- Holds a small servo motor in a robot's forearm and lets the fitter tension its toothed belt. Two per robot, 3,000 a year.
- Motor: flange 60 mm square and 6 mm thick, with a 50 mm pilot 3 mm high and four 4.5 mm holes on a 70 mm circle. Its screws go in from the motor's side.
- Forearm: a flat seat, 104 × 66 mm, with a 68 × 63 mm window in its middle for the motor. Four M4 threads stand at ±41 mm along the seat and ±20 mm across it.
- The belt pulls roughly along the seat, with up to 300 N. The motor must shift by 2 mm each way.
- Dry, behind a cover.

The motor's own holes fall inside the window, so something must bridge from motor to casting, and it may as well do the tensioning. A flat plate of 4 mm S235 is enough. It is laser-cut, tapped and zinc plated.

It measures 98 × 62 mm. Shifted by 2 mm either way it covers 102 mm of the 104 mm seat. The four outer holes are slots, 4.5 mm wide and 8.5 mm long, which give that travel. Four M4 screws clamp it with about 4 kN each, so friction holds roughly 2.4 kN against the belt's 300 N, and no tensioning screw is needed to keep it in place.

The centre hole is 50.3 mm, and the plate is thicker than the 3 mm pilot. The four motor holes are threaded M4 through the plate, because the motor's screws arrive from behind.

The model, in build123d:

```python
"""Motor plate."""

import math
from typing import NamedTuple
from build123d import *

ADD = Mode.ADD
CUT = Mode.SUBTRACT
PITCH = {3: 0.5, 4: 0.7, 5: 0.8, 6: 1, 8: 1.25, 10: 1.5, 16: 2, 20: 2.5}
CLEAR = {3: 3.4, 4: 4.5, 5: 5.5, 6: 6.6, 8: 9, 10: 11, 16: 18}
AXES = {"X": Vector(1, 0, 0), "Y": Vector(0, 1, 0), "Z": Vector(0, 0, 1)}


def corners(points, r=0):
    """A polygon (u, v[, r]) with its corners rounded."""
    if sum(a[0] * b[1] - a[1] * b[0] for a, b in zip(points, points[1:] + points[:1])) < 0:
        points = points[::-1]
    circles = []
    for before, p, after in zip(points[-1:] + points[:-1], points, points[1:] + points[:1]):
        here = Vector(*p[:2])
        a, b = (here - Vector(*before[:2])).normalized(), (Vector(*after[:2]) - here).normalized()
        radius = math.copysign(p[2] if len(p) > 2 else r, a.cross(b).Z)
        centre = here + Vector(-a.Y - b.Y, a.X + b.X) * (radius / (1 + a.dot(b)))
        circles.append((centre.X, centre.Y, radius))
    return circles


def rect(u0, u1, v0, v1, r=0):
    return corners([(u0, v0), (u1, v0), (u1, v1), (u0, v1)], r)


def oblong(width, height, r=0, at=(0, 0)):
    return rect(at[0] - width / 2, at[0] + width / 2, at[1] - height / 2, at[1] + height / 2, r)


def disc(d, at=(0, 0)):
    return [(*at, d / 2)]


def polar(r, angle, at=(0, 0)):
    return at[0] + r * math.cos(math.radians(angle)), at[1] + r * math.sin(math.radians(angle))


def ring(d, count, start=0, at=(0, 0)):
    return [polar(d / 2, start + 360 * k / count, at) for k in range(count)]


def grid(width, height, at=(0, 0)):
    return [(at[0] + i * width / 2, at[1] + j * height / 2) for i, j in ((-1, -1), (1, -1), (1, 1), (-1, 1))]


def bearings_of(outline):
    """For each circle, the angles at which the outline meets it and leaves it."""
    leave = [math.degrees(math.atan2(b[1] - a[1], b[0] - a[0]) - math.acos((a[2] - b[2]) / math.dist(a[:2], b[:2])))
             for a, b in zip(outline, outline[1:] + outline[:1])]
    return [(a, a + (b - a) % 360 if c[2] > 0 else a - (a - b) % 360) for c, a, b in zip(outline, leave[-1:] + leave[:-1], leave)]


def sketch(outline):
    """The face inside an outline, on XY."""
    if len(outline) == 1:
        return Face(Wire([Edge.make_circle(outline[0][2], Plane((*outline[0][:2], 0)))]))
    arcs = [[Vector(*polar(r, t, (u, v))) for t in (a, (a + b) / 2, b)] for (u, v, r), (a, b) in zip(outline, bearings_of(outline))]
    edges = []
    for arc, following in zip(arcs, arcs[1:] + arcs[:1]):
        if (arc[0] - arc[2]).length > 1e-6:
            edges.append(Edge.make_three_point_arc(*arc))
        edges.append(Edge.make_line(arc[2], following[0]))
    return Face(Wire(edges))


def across(axis, level):
    return {"X": Plane.YZ.offset(level), "Y": Plane.XZ.offset(-level), "Z": Plane.XY.offset(level)}[axis]


def sign(side):
    return 1 if side[0] == "+" else -1


def on(side, level, spot=(0, 0), turn=0):
    """A place on a face that looks toward side; its z points out of the metal."""
    plane = across(side[1], level)
    return Plane(plane.from_local_coords(spot), plane.x_dir, AXES[side[1]] * sign(side)).location * Rot(0, 0, turn)


def pad(outline, axis, start, end, mode=ADD):
    extrude(across(axis, min(start, end)) * sketch(outline), abs(end - start), dir=AXES[axis], mode=mode)


def spin(profile, axis="Z", at=(0, 0), mode=ADD):
    """Revolves (diameter, level[, corner radius]) about an axis."""
    place = on("+" + axis, 0, at)
    half = sketch(corners([(d / 2, *rest) for d, *rest in profile]))
    revolve(place * (Plane.XZ * half), Axis(place.position, AXES[axis]), mode=mode)


def turned(profile):
    with BuildPart() as body:
        spin(profile)
    return body.part


class Holes(NamedTuple):
    """Drilled, tapped ("tap" blind, "thread" through) or reamed holes; sink is a spot face (diameter, height) over the level."""
    side: str
    level: float
    spots: list
    d: float
    depth: float
    kind: str = "drill"
    sink: tuple = ()

    @property
    def drill(self):
        return {"drill": self.d, "ream": round(self.d - 0.2, 1)}.get(self.kind) or round(self.d - PITCH[self.d] + 0.01, 1)

    @property
    def drilled(self):
        return self.depth + (3 * PITCH[self.d] if self.kind == "tap" else 1 if self.kind == "ream" else 0)

    def places(self, lift=0):
        return [on(self.side, self.level + sign(self.side) * lift, spot) for spot in self.spots]

    def tools(self):
        profile = [(0, self.sink[1]), self.sink, (self.sink[0], 0)] if self.sink else [(0, 0)]
        profile += [(self.d, 0), (self.d, -self.depth)]
        if self.drilled > self.depth:
            profile += [(self.drill, -self.depth), (self.drill, -self.drilled)]
        tool = turned(profile + [(0, -self.drilled - self.drill / 2 * math.tan(math.radians(20)))])
        return [place * tool for place in self.places()]

    def through(self, thickness, sink=()):
        """The matching clearance holes of a piece that lies on these."""
        return Holes(self.side, self.level + sign(self.side) * thickness, self.spots, CLEAR[self.d], thickness + 1, sink=sink)

    def threads(self):
        return [{"male": False, "d": self.d, "pitch": PITCH[self.d], "from": list(a.position), "to": list(b.position)}
                for a, b in zip(self.places(), self.places(-self.depth))]


def machine(*features):
    add([tool for feature in features for tool in feature.tools()], mode=CUT)


BEND_RADIUS, BEND_K = 1.5, 0.43


def allowance(angle, t):
    return math.radians(abs(angle)) * (BEND_RADIUS + BEND_K) * t


class Sheet(NamedTuple):
    """A blank on XY with its windows, drilled holes and bends (outermost first)."""
    t: float
    outline: list
    windows: list = []
    holes: list = []
    bends: list = []


def fold(flat, bend, t):
    a, b, width = Vector(*bend.start), Vector(*bend.end), allowance(bend.angle, t)
    line, length = Plane(a, b - a, (0, 0, 1)), (b - a).length
    zone = line * Solid.make_box(length + 0.2, width, t, Plane((-0.1, -width / 2, 0)))
    beyond = line.from_local_coords((length / 2, width / 2 + 1, t / 2))
    rest, flange = sorted(flat.cut(zone).solids(), key=lambda s: s.is_inside(beyond))
    hinge = Axis(line.from_local_coords((0, -width / 2, (BEND_RADIUS + 1) * t if bend.angle > 0 else -BEND_RADIUS * t)), (b - a) * bend.angle)
    with BuildPart() as folded:
        add(rest)
        revolve(line * (across("Y", -width / 2) * sketch(rect(0, length, 0, t))), hinge, abs(bend.angle))
        add(flange.translate(-line.y_dir * width).rotate(hinge, abs(bend.angle)))
    return folded.part


class Servo(NamedTuple):
    """Flange face on z = 0, shaft toward -z; stator, brake and encoder end at the three lengths."""
    square: float
    flange: float
    pilot: tuple
    circle: float
    screw: int
    shaft: tuple
    key: int
    end_tap: int
    lengths: tuple
    sockets: tuple  # (thread or LATCHED, x, y, z) of the power and the encoder socket


LATCHED = "latched"
WRIST_MOTOR = Servo(60, 6, (50, 3), 70, 4, (14, 22), 5, 5, (62, 92, 115), ((LATCHED, 29, 9, 103), (8, 29, -9, 103)))
PLATE_SLOTS = grid(82, 40)
MOTOR_PLATE = Sheet(4, oblong(98, 62, 6), [disc(WRIST_MOTOR.pilot[0] + 0.3), *([(u - 2, v, 2.25), (u + 2, v, 2.25)] for u, v in PLATE_SLOTS)],
                    [Holes("+Z", 4, ring(WRIST_MOTOR.circle, 4, 45), 4, 4, "thread")])
sheet = MOTOR_PLATE

with BuildPart() as blank:
    pad(sheet.outline, "Z", 0, sheet.t)
    for window in sheet.windows:
        pad(window, "Z", 0, sheet.t, CUT)
    machine(*sheet.holes)
    for bend in sheet.bends:
        add(fold(blank.part, bend, sheet.t), mode=Mode.REPLACE)

result = blank.part
```
